A picking arm's forearm is a 5 mm plate, cranked up by 60 mm between 70 and 180 mm from the elbow's axis. Alone it is too weak. Two stiffeners side by side are to stand on it, 13 mm either side of its centreline. Design the stiffener.

If the arm catches on something, the lift pushes the wrist up or down with as much as 817 N, shared by both. The wrist's axis is 250 mm from the elbow's.

At the elbow the plate lies on a hub 11.5 mm thick, drilled for M3 screws. Under it the gear has M3 threads, 11 mm deep, 22.5 mm before and behind the axis on each stiffener's line. The hub's pilot, a 24 mm boss round the axis, stands 1 mm above the plate. At the wrist an actuator of 52 mm diameter stands on the plate. Two cables run along the centreline, 9 mm wide together. A cover leaves about 40 mm above the plate at the elbow. Dry inside; 200 a year.

Each rib gets 409 N. The worst section is at the front elbow screw, 227.5 mm from the wrist, where a 3.4 mm hole runs down through it. With 10 mm of thickness and 25 of height: 409 x 227.5 / (6.6 x 25² / 6) = 135 MPa. 6061-T6 yields at about 240, so that holds.

Toward the wrist the moment falls, and 15 mm is enough. The shape is flat, so it is laser-cut from 10 mm plate, then drilled through its edge and tumbled.

It rests on the two flats of the plate and stays just over 1 mm clear of the slope, so a bend slightly out of place can't lift it off its seats. Half a degree of error in both bends' angles puts the upper flat 1 mm too high or too low; the screws then pull the plate flat against both ribs. It is 68 mm wide and free over the 110 mm between its flats, so that takes at most 12 x 70000 x (68 x 5³ / 12) x 1 / 110³ = 450 N, little beside the 2000 N or more that each M4 screw clamps with. A relief 2 mm deep passes the boss. Long M3 screws go through rib, plate and hub 8.5 mm into the gear, and two M4 screws hold the tip. It ends 3 mm short of the actuator. Between the pair 16 mm stay free for the cables.

The model, in CadQuery:

```python
"""Forearm rib, drawn in its place: x counts from the elbow's axis, y from the forearm's centreline, z from the plate's underside."""

import math
import cadquery as cq

CRANK = 60
OUTPUT_PCD = 52
PILOT_D = 24
FOREARM_T = 5
CRANK_AT = (70, 180)
RIB_T, RIB_H, RIB_X = 10, (25, 15), (-26.5, 222)  # two ribs inside the shell bear the lift's peak force at the wrist; heights and ends at elbow and wrist
CLEARANCE = {2.2: 2.4, 2.5: 2.9, 2.9: 3.4, 3: 3.4, 4: 4.5, 5: 5.5, 6: 6.6, 8: 9, 10: 11, 12: 13.5}

RIB_Y = OUTPUT_PCD / 4  # each rib stands on two of the hub's six holes
RIB_ROOT_SCREWS = [(s * OUTPUT_PCD / 2 * math.cos(math.radians(30)), RIB_Y) for s in (1, -1)]
RIB_TIP_SCREWS = [(x, RIB_Y) for x in (192, 216)]


def forearm_rib_blank():
    """It lies on both flats of the plate, and clears its slope and the hub's pilot."""
    (root, tip), (start, end) = RIB_X, CRANK_AT
    low, high = FOREARM_T, CRANK + FOREARM_T
    knee, brow = (start - 8, low + RIB_H[0]), (end - 10, high + RIB_H[1])
    side = cq.Workplane("XZ", origin=(0, RIB_Y + RIB_T / 2, 0))
    pilot = side.center(0, low - 3).slot2D(PILOT_D + 4, 10).extrude(RIB_T)
    return (
        side.polyline([(root, low), (start - 4, low), (end - 4, high), (tip, high), (tip, brow[1]), brow, knee, (root, knee[1])])
        .close()
        .extrude(RIB_T)
        .edges(
            cq.selectors.NearestToPointSelector((knee[0], RIB_Y, knee[1]))
            + cq.selectors.NearestToPointSelector((brow[0], RIB_Y, brow[1]))
        )
        .fillet(30)
        .cut(pilot)
    )


result = (
    forearm_rib_blank()
    .copyWorkplane(cq.Workplane("XY", origin=(0, 0, FOREARM_T + RIB_H[0])))
    .pushPoints(RIB_ROOT_SCREWS)
    .hole(CLEARANCE[3], 51)
    .copyWorkplane(cq.Workplane("XY", origin=(0, 0, CRANK + FOREARM_T + RIB_H[1])))
    .pushPoints(RIB_TIP_SCREWS)
    .hole(CLEARANCE[4], 21)
)
```
